Under the front beam of a sunroof frame, a housing joins the motor to its two drive cables. Datum: the pinion's axis and the motor's mounting face. The motor has a 17 mm spigot, 3.5 N·m of torque, and a 3 mm plate with screws of 4.2 × 16 mm at (−36, 0), (36, 0) and (12, 20), x across the car and y rearward. The 15.6 mm pinion must pass in from below. The cables run along x at y = −9, height 6, and y = 9, height 14. Guide tubes, 6 mm outside and 5.2 mm inside, end 18 mm either side of the axis. A hardened steel U, 25 mm across the cables, 17.6 mm long and 18 mm high, backs the cables and needs holding. The beam has bosses for 4.2 × 16 mm tapping screws at x = −114 and 52 on the axis line, their faces 2.5 mm up, and a rib 20.7 mm up. A connector with a 6 mm stud goes at x = −146. Yearly: 30,000; −40 to +90 °C.

Bores, sockets, posts and arms in one piece call for moulding; PA6-GF30 stays stiff when warm. Two side slides form the cable bores.

A 2.5 mm floor carries everything. Its 17.1 mm hole centres the motor's spigot and lets the pinion through, so the motor comes off from below. Round it stands an 18 × 25.2 mm chamber with 2.5 mm walls, in which the steel U sits on the floor. The U's top is then at 20.5 mm, just under the beam's rib, which keeps it in.

The cable bores are 5.2 mm, like the tubes', and step out to 6.2 mm sockets 12 mm deep. The step stops each tube's end.

Three posts, 15 mm high, take the motor's screws, which reach 13 mm into them. The torque loads the outer pair with only 3.5/0.072 = 49 N. A 16 mm wide arm reaches the beam's bosses and the connector, stiffened by 2 mm ribs. The space under the upper bore is cored out.

The part in FreeCAD (millimetres):

```python
"""Drive housing."""

import FreeCAD as App
import Part
from FreeCAD import Vector
from math import radians, tan

PLAY, DRAFT, FINE_DRAFT = 0.2, 1, 0.6
CLEARANCE = {3: 3.4, 4: 4.5, 5: 5.5}  # clearance holes by screw size; the beam's 4.2 mm tapping screws take the 4.5 mm one
CABLE_Z = (9.5, 17.5)
RIB_T = 2
BOSS_D = 8.5
PILOT_D = 3
DRIVE_Z = 3.5
CABLE_D, CABLE_OFF = 4.7, 9
TUBE_D = 6
TUBE_T = 0.4
TUBE_X = 18
HOUSING_T, SLEEVE_X, SLEEVE_D, CHAMBER_L, CHAMBER_H, POST_H, ARM_W, ARM_RIB_H = 2.5, 30, 9.5, 18, 19, 15, 16, 7
CLIP_T = 1
CLIP_H = 19.5
MOUNT_X, SOCKET_X, SOCKET_STUD = (-114, 52), -146, 6
MOTOR_SPIGOT = 17
MOTOR_HOLES = [(-36, 0), (36, 0), (12, 20)]
CLIP_W = 2 * CABLE_OFF + CABLE_D + 0.3
BORES = (-CABLE_OFF, CABLE_Z[0] - DRIVE_Z), (CABLE_OFF, CABLE_Z[1] - DRIVE_Z)


def frustum(bottom, top, height):
    """A block centred on the origin, with the sides bottom at z = 0 and top at the height."""
    x, y = bottom[0] / 2, bottom[1] / 2
    x2, y2 = top[0] / 2, top[1] / 2
    wedge = Part.makeWedge(-x, 0, -y, -y2, -x2, x, height, y, y2, x2)
    return wedge.rotated(Vector(0, 0, 0), Vector(1, 0, 0), 90)


def span(a, b, z, height, taper=0):
    """A block on the level z, over the ranges a and b."""
    sides = abs(a[1] - a[0]), abs(b[1] - b[0])
    narrowing = 2 * height * tan(radians(taper))
    block = frustum(sides, [side - narrowing for side in sides], height)
    return block.translated(Vector(sum(a) / 2, sum(b) / 2, z))


def rounded(length, width, radius, height, taper):
    """A drafted block centred on the origin, with rounded corners."""
    inset = height * tan(radians(taper))
    x, y = length / 2 - radius, width / 2 - radius
    along = frustum((length, 2 * y), (length - 2 * inset, 2 * y), height)
    across = frustum((2 * x, width), (2 * x, width - 2 * inset), height)
    corner = Part.makeCone(radius, radius - inset, height, Vector(0, 0, 0), Vector(0, 0, 1), 90)
    corners = [
        corner.rotated(Vector(0, 0, 0), Vector(0, 0, 1), angle).translated(Vector(i * x, j * y, 0))
        for angle, i, j in ((0, 1, 1), (90, -1, 1), (180, -1, -1), (270, 1, -1))
    ]
    return along.fuse([across] + corners).removeSplitter()


def about(middle, width):
    return middle - width / 2, middle + width / 2


def boss(places, d, z0, z1):
    """Drafted rounds, d across at z0 and wider toward z1."""
    height = abs(z1 - z0)
    return [
        Part.makeCone(
            d / 2,
            d / 2 + height * tan(radians(FINE_DRAFT)),
            height,
            Vector(x, y, z0),
            Vector(0, 0, 1 if z1 > z0 else -1),
        )
        for x, y in places
    ]


def rectangle(length, width, z):
    x, y = length / 2, width / 2
    return Part.makePolygon(
        [Vector(-x, -y, z), Vector(x, -y, z), Vector(x, y, z), Vector(-x, y, z), Vector(-x, -y, z)]
    )


def housing_body():
    chamber = CHAMBER_L, CLIP_W + 2 * CLIP_T + PLAY
    body = span(about(0, 2 * SLEEVE_X + 2), about(0, chamber[1] + 2 * HOUSING_T + 1), 0, HOUSING_T)
    body = body.fuse([
        span((SOCKET_X - ARM_W / 2, MOUNT_X[1] + ARM_W / 2), about(0, ARM_W), 0, HOUSING_T),
        span(about(MOTOR_HOLES[2][0], ARM_W), (0, MOTOR_HOLES[2][1] + BOSS_D / 2 + 1), 0, HOUSING_T),
    ]).removeSplitter()
    body = body.makeFillet(2, [edge for edge in body.Edges if edge.BoundBox.ZLength > HOUSING_T / 2])
    for y, z in BORES:
        height = z + SLEEVE_D / 2 - HOUSING_T
        body = body.fuse(span((-SLEEVE_X, SLEEVE_X), about(y, SLEEVE_D), HOUSING_T, height, FINE_DRAFT))
    length, width = [side + 2 * HOUSING_T for side in chamber]
    walls = rounded(length, width, 2, CHAMBER_H - HOUSING_T, FINE_DRAFT)
    body = body.fuse(walls.translated(Vector(0, 0, HOUSING_T)))
    # stiffens the motor's arm
    body = body.fuse(
        span((MOUNT_X[0] + BOSS_D, MOTOR_HOLES[0][0]), about(0, RIB_T), HOUSING_T, POST_H - HOUSING_T, FINE_DRAFT)
    )
    # and the socket's
    body = body.fuse(
        span((SOCKET_X, MOUNT_X[0] + ARM_W), about(ARM_W / 2 - 1.5, RIB_T), HOUSING_T, ARM_RIB_H, FINE_DRAFT)
    )
    body = body.fuse(boss(MOTOR_HOLES, BOSS_D, POST_H, HOUSING_T))
    widening = 2 * CLIP_H * tan(radians(FINE_DRAFT))
    cavity = Part.makeLoft(
        [
            rectangle(chamber[0], chamber[1], HOUSING_T),
            rectangle(chamber[0] + widening, chamber[1] + widening, HOUSING_T + CLIP_H),
        ],
        True,
        True,
    )
    return body.cut(cavity)


def cable_bores():
    """The right half of both cable bores, with the sockets of the tubes."""
    parts = []
    for y, z in BORES:
        parts.append(Part.makeCylinder(TUBE_D / 2 - TUBE_T, TUBE_X, Vector(0, y, z), Vector(1, 0, 0)))
        parts.append(
            Part.makeCylinder((TUBE_D + PLAY) / 2, SLEEVE_X - TUBE_X, Vector(TUBE_X, y, z), Vector(1, 0, 0))
        )
    return parts[0].fuse(parts[1:])


bores = cable_bores()
housing = housing_body().cut(bores).cut(bores.mirror(Vector(0, 0, 0), Vector(1, 0, 0)))

# cored under the upper bore
core_x = CHAMBER_L / 2 + HOUSING_T, SLEEVE_X - HOUSING_T
core = rounded(core_x[1] - core_x[0], SLEEVE_D - 4, 1, BORES[1][1] - SLEEVE_D / 2, DRAFT)
for s in (-1, 1):
    housing = housing.cut(core.translated(Vector(s * sum(core_x) / 2, CABLE_OFF, 0)))

housing = housing.cut(boss(MOTOR_HOLES, PILOT_D + PLAY, POST_H, 0))
for x, d in (
    (0, MOTOR_SPIGOT + PLAY / 2),
    (MOUNT_X[0], CLEARANCE[4]),
    (MOUNT_X[1], CLEARANCE[4]),
    (SOCKET_X, SOCKET_STUD),
):
    housing = housing.cut(Part.makeCylinder(d / 2, HOUSING_T, Vector(x, 0, 0)))

result = housing.removeSplitter()
Part.show(result)
```
